A pool robot that floods with water needs lift near its top, to turn upright. The room is under its hinged lid, over the dirt basket. (x from the centre plane, y rearward, z up, mm.)
- Lift at least 4.5 N under 2.5 m of water.
- The lid's roof inside, on the centre plane: z 206 at y -106, 232 at -74, 254 at -24, 260 at 35. At x ±130 it is lower by 36, 23, 7 and 4. From y -103 to 0 a hollow along the centre plane, 6 to 15 wide, goes higher still.
- Keep clear of the lid's 6 mm bosses at (±40, -89) and (±93, -2), and of a wall at y 38.
- The basket's cover lies below, its top at z 196, and its handle stands on it: x ±48, y -30 to -12, top at z 227. With the lid shut, the float must stop the basket from rising by more than 1 mm.
- The lid turns up about an axis at y 74, z 253, and must clear the handle.
- 30,000 a year.

Lift for little weight means closed-cell foam, here at 0.05 g/cm³, foamed in a shut mould so that it comes out with its pocket and curved top. The block is 160 wide and runs from y -84 to 27, between z 198 and 253, where the roof doesn't cut it lower. That leaves about 0.6 litre after the pocket: 0.6 x 0.95 x 9.81 = 5.6 N at the surface. Under 2.5 m of water the pressure rises from 101 to 126 kPa. Foam with no stiffness of its own would shrink as its gas does, and lift 5.6 x 101 / 126 = 4.5 N, which just meets the need; any stiffness adds to that.

Ahead of about y -28 the top follows the roof, which gives some 70 cm² for bonding, ample for 5.6 N. Behind that the top is flat, up to 7 mm under the roof, and isn't bonded. The front ends short of the two bosses at the nose, and its corners have a radius of 50.

The pocket's roof is at z 227.5, half a millimetre over the handle, which leaves another half for the foam to shrink. With no stiffness it would lose a fifth of its volume under 2.5 m of water, or 7% each way, and the 25 mm over the handle would lose 1.8 mm: too much. So the foam must be a stiff one, expanded polypropylene. At this density it takes over 150 kPa to squeeze it by 10%, so the water's 25 kPa take at most 25 x 0.1 x 25 / 150 = 0.4 mm, and the float keeps the basket down. At its mouth the pocket is 6 mm clear of the handle at the front and sides, and it is open to the rear. As the lid starts to turn, the handle moves back in the pocket by about 15 mm over its depth of 29.5, and a rear wall 6 mm away would catch it.

The model, in build123d:

```python
"""Lid float."""

from functools import cache
from math import acos, copysign, cos, dist, hypot, radians, sin, tan
from build123d import *

WALL = 3
DRAFT = 1
EGG_Y = 20
LID_RINGS = [(168, 123, -125, 215, 2.6), (195, 119, -112, 210, 2.6), (220, 112, -96, 195, 2.6), (245, 98, -75, 160, 2.6), (270, 80, -48, 105, 2.6)]
PLATEAU_RINGS = [(180, 92, -115, 110, 3), (270, 84, -112, 100, 3)]  # the lid's U-shaped centre panel: a crease along the sides, a step at the nose
LID_CROWN = [(-130, 184), (-108, 208), (-75, 235), (-25, 257), (35, 263.5), (90, 261)]  # y, z on the centre plane
LID_FALL, LID_FALL_X = (50, 36, 23, 7, 4, 7), 130  # by so much each of these points lies lower, so far to the side
SHUT_OFF = 4
LID_FLOAT = (80, -84, 27, 198, 253)  # half width, front, rear, underside, top
HANDLE_X = 48
HANDLE_Y = -21
HANDLE_W = 18
HANDLE_TOP = 227


def slope(angle):
    return tan(radians(angle))


def polar(r, angle):
    return r * cos(radians(angle)), r * sin(radians(angle))


def rect(x0, x1, y0, y1, r=0):
    return [(x0, y0, r), (x1, y0, r), (x1, y1, r), (x0, y1, r)]


def outline(corners, inset=0, z=0):
    """A closed line through corners (x, y, radius), drawn inset further in, at height z."""
    points = [Vector(c[0], c[1], z) for c in corners]
    hand = copysign(1, sum(a.cross(b).Z for a, b in zip(points, points[1:] + points[:1])))
    turns = []
    for k, p in enumerate(points):
        a, b = (p - points[k - 1]).normalized(), (points[(k + 1) % len(points)] - p).normalized()
        na, nb = (Vector(-v.Y, v.X) * hand for v in (a, b))
        p = p + (na + nb) * (inset / (1 + na.dot(nb)))
        r = corners[k][2] if len(corners[k]) > 2 else 0
        if r:
            r, half = max(r - inset * copysign(1, a.cross(b).Z * hand), 0.3), acos(a.dot(b)) / 2
            turns.append((p - a * r * tan(half), p + (b - a).normalized() * r * (1 / cos(half) - 1), p + b * r * tan(half)))
        else:
            turns.append((p,))
    edges = []
    for turn, following in zip(turns, turns[1:] + turns[:1]):
        edges += [Edge.make_three_point_arc(*turn)] if len(turn) == 3 else []
        edges.append(Edge.make_line(turn[-1], following[0]))
    return Wire(edges)


def prism(corners, z0, z1, draft=0, inset=0, on=Plane.XY):
    """The outline at z0, drawn to z1; it narrows by the draft on its way."""
    if not draft:
        return on * Solid.extrude(Face(outline(corners, inset, z0)), (0, 0, z1 - z0))
    return on * Solid.make_loft([outline(corners, inset, z0), outline(corners, inset + abs(z1 - z0) * slope(draft), z1)], ruled=True)


def shifted(line, by):
    """The points of an open line that runs toward +y, moved square to it, downward."""
    near = [(line[max(k - 1, 0)], line[min(k + 1, len(line) - 1)]) for k in range(len(line))]
    return [(y + by * (b[1] - a[1]) / dist(a, b), z - by * (b[0] - a[0]) / dist(a, b)) for (y, z), (a, b) in zip(line, near)]


def under(line, x=0, curve=Edge.make_spline):
    """The outline, across x, of all that lies under a curve of (y, z)."""
    points = [Vector(x, y, z) for y, z in line]
    corners = [points[-1], Vector(x, points[-1].Y, 100), Vector(x, points[0].Y, 100), points[0]]
    return Wire([curve(points), *(Edge.make_line(a, b) for a, b in zip(corners, corners[1:]))])


@cache
def egg(rings, inset, seam):
    """A smooth solid through egg-shaped rings, inset square to its surface; seam is -90 (front) or 90 (rear)."""
    wires = []
    for k, (z, *sizes, full) in enumerate(rings):
        a, b = rings[max(k - 1, 0)], rings[min(k + 1, len(rings) - 1)]
        half, front, rear = (v - way * inset * hypot(1, (b[i] - a[i]) / (b[0] - a[0])) for i, (v, way) in enumerate(zip(sizes, (1, -1, 1)), 1))
        points = []
        for step in range(24):
            u, v = polar(1, seam + 15 * step)
            n, length = (2.3, rear - EGG_Y) if v > 0 else (full, EGG_Y - front)
            r = (abs(u) ** n + abs(v) ** n) ** (-1 / n)
            points.append(Vector(half * r * u, EGG_Y + length * r * v, z))
        wires.append(Wire([Edge.make_spline(points, periodic=True, parameters=list(range(25)))]))
    return Solid.make_loft(wires)


def crown(line, falls, reach, inset):
    """All that lies under a crown line, whose points fall away to both sides."""
    side = [(y, z - fall) for (y, z), fall in zip(line, falls)]
    return Solid.make_loft([under(shifted(points, inset), x) for points, x in ((side, -reach), (line, 0), (side, reach))])


@cache
def dome(inset):
    with BuildPart() as part:
        add([egg(tuple(LID_RINGS), inset, 90), egg(tuple(PLATEAU_RINGS), inset, 90)])
        add(crown(LID_CROWN, LID_FALL, LID_FALL_X, inset), mode=Mode.INTERSECT)
    return part.part


def handle_room():
    """Under the lid's float."""
    return prism(rect(-HANDLE_X - 6, HANDLE_X + 6, HANDLE_Y - HANDLE_W / 2 - 6, LID_FLOAT[2] + 2.5, 2.5), LID_FLOAT[3], HANDLE_TOP + 0.5, SHUT_OFF)


@cache
def make_lid_float():
    """Closed-cell foam: it rights the robot, and keeps the basket down by its handle.."""
    x, front, rear, z, top = LID_FLOAT
    with BuildPart() as part:
        add(prism([(-x, front, 50), (x, front, 50), (x, rear, 6), (-x, rear, 6)], z, top, DRAFT))
        add(dome(WALL), mode=Mode.INTERSECT)
        add(handle_room(), mode=Mode.SUBTRACT)
    return part.part


result = make_lid_float()
```
